Needed: 50,000 a year of the floor of a small pump chamber, in a pool robot. Water comes in from all round beneath it, rises through a hole in its middle into the impeller, and must not leak back round its edge.

Datum: the lid's flat top below it, on the pump's axis, z up.
- Lid: flat to radius 39, then falling to z = -8 at radius 59.4. A shaft gland, 17 mm across, rises to z = 8.5.
- Fixing: three bosses, tops at z = 8.5, radius 34, at 60, 180 and 300 degrees, for 2.9 mm pan-head screws from above.
- Throat round it: radius 50 at z = 6.5, 50.5 at z = 3.
- Impeller: 41 mm across, blades down to z = 15. A turning cup, radius 49, hangs down to z = 15.5.
- Flow 70 l/min, pressure above 4.5 kPa.
- With the robot open, a 12 mm test finger must not reach the impeller from below.

The deck closes the throat, feeds the impeller and guards it, so one ABS moulding does all three.

Its floor is 3 mm thick with the top at z = 14: 1 mm under the blades and 1.5 mm under the cup. The 36 mm eye stays inside the 41 mm impeller. A rim of radius 49.7 runs down to z = 3. Left plain, it would leave about 0.4 mm at the throat's narrowest point. That leaks too much: the gap comes to 116 mm² all round, and at 4.5 kPa (3 m/s, discharge coefficient 0.6) about 12 l/min would run back through it, 18% of the flow. So the rim steps in to radius 48.5 above z = 4.5, with its inner face at radius 46, and carries a soft 96 x 2 mm O-ring on the step. The throat squeezes the ring by about 0.33 mm, and the pressure holds it down on the step.

Below the rim stand 24 bars, 2.6 mm wide. The gaps are about 10 mm wide and 6.7 mm high, so the test finger stays out. Together they pass about 1,600 mm², more than the eye's 1,018 mm², so the guard doesn't throttle the pump.

The pressure presses the deck onto its bosses with about 30 N. The screw heads sit in wells, 0.6 mm below the floor, clear of the cup. The tool parts at the root of the bars, and all features draw along the axis.

The model, in CadQuery:

```python
"""Pump deck, drawn at its height in the robot: z = 118 here is the lid's flat top, the brief's z = 0."""

from math import cos, radians, sin, tan
import cadquery as cq

DRAFT = 1.0
SHELL, WALL, THIN_WALL = 3.5, 3.0, 2.5  # thickness of the shell at the throat, of the deck's floor, and of its rim and screw seats
PLAY = 0.3
CLEAR, HEAD_ROOM = 3.3, 6.4  # 2.9 thread-forming screws
COLLAR_Z = 124.5
THROAT_R = 50
LID_TOP = 118
DECK_Z, EYE_R, GUARD_BARS = 132, 18, 24
DECK_SCREWS = [(34 * cos(radians(a)), 34 * sin(radians(a))) for a in (60, 180, 300)]
DECK_SEAT_Z = 126.5
STEP_R, STEP_Z = 48.5, 122.5  # step in the rim, for a soft 96 x 2 O-ring that seals the throat


def boss(d, root, tip, x=0, y=0, draft=DRAFT):
    """A drafted boss or core pin, d across at its tip."""
    height = abs(tip - root)
    return cq.Workplane(
        obj=cq.Solid.makeCone(
            d / 2 + height * tan(radians(draft)), d / 2, height,
            cq.Vector(x, y, root), cq.Vector(0, 0, tip - root),
        )
    )


def make_pump_deck():
    """Floor of the pump chamber with the impeller's eye; its bars guard the intake"""
    r, under = THROAT_R - PLAY, COLLAR_Z - SHELL
    deck = (
        cq.Workplane("XZ")
        .polyline([
            (EYE_R, DECK_Z),
            (STEP_R - 0.8, DECK_Z),
            (STEP_R - 0.15, DECK_Z - 0.8),
            (STEP_R, STEP_Z),
            (r - 0.03, STEP_Z),
            (r, under),
            (STEP_R - THIN_WALL, under),
            (STEP_R - THIN_WALL - 0.2, DECK_Z - WALL),
            (EYE_R + 1.5, DECK_Z - WALL),
            (EYE_R + 0.1, DECK_Z - 1.5),
        ])
        .close()
        .revolve(360, (0, 0, 0), (0, 1, 0))
    )
    bars = (
        cq.Workplane(cq.Plane(origin=(0, 0, under), xDir=(1, 0, 0), normal=(0, 0, -1)))
        .polarArray(r - THIN_WALL / 2, 0, 360, GUARD_BARS)
        .rect(THIN_WALL - 0.2, 2.6)
        .extrude(under - (LID_TOP - 2.5), taper=DRAFT)
    )
    deck = deck.union(bars)
    for at in DECK_SCREWS:
        deck = deck.union(boss(HEAD_ROOM + 4, DECK_Z - 1, DECK_SEAT_Z, *at))
    for at in DECK_SCREWS:
        deck = deck.cut(boss(HEAD_ROOM, DECK_Z, DECK_SEAT_Z + THIN_WALL, *at))
        deck = deck.cut(boss(CLEAR, DECK_Z, DECK_SEAT_Z, *at))
    return deck


result = make_pump_deck()
```
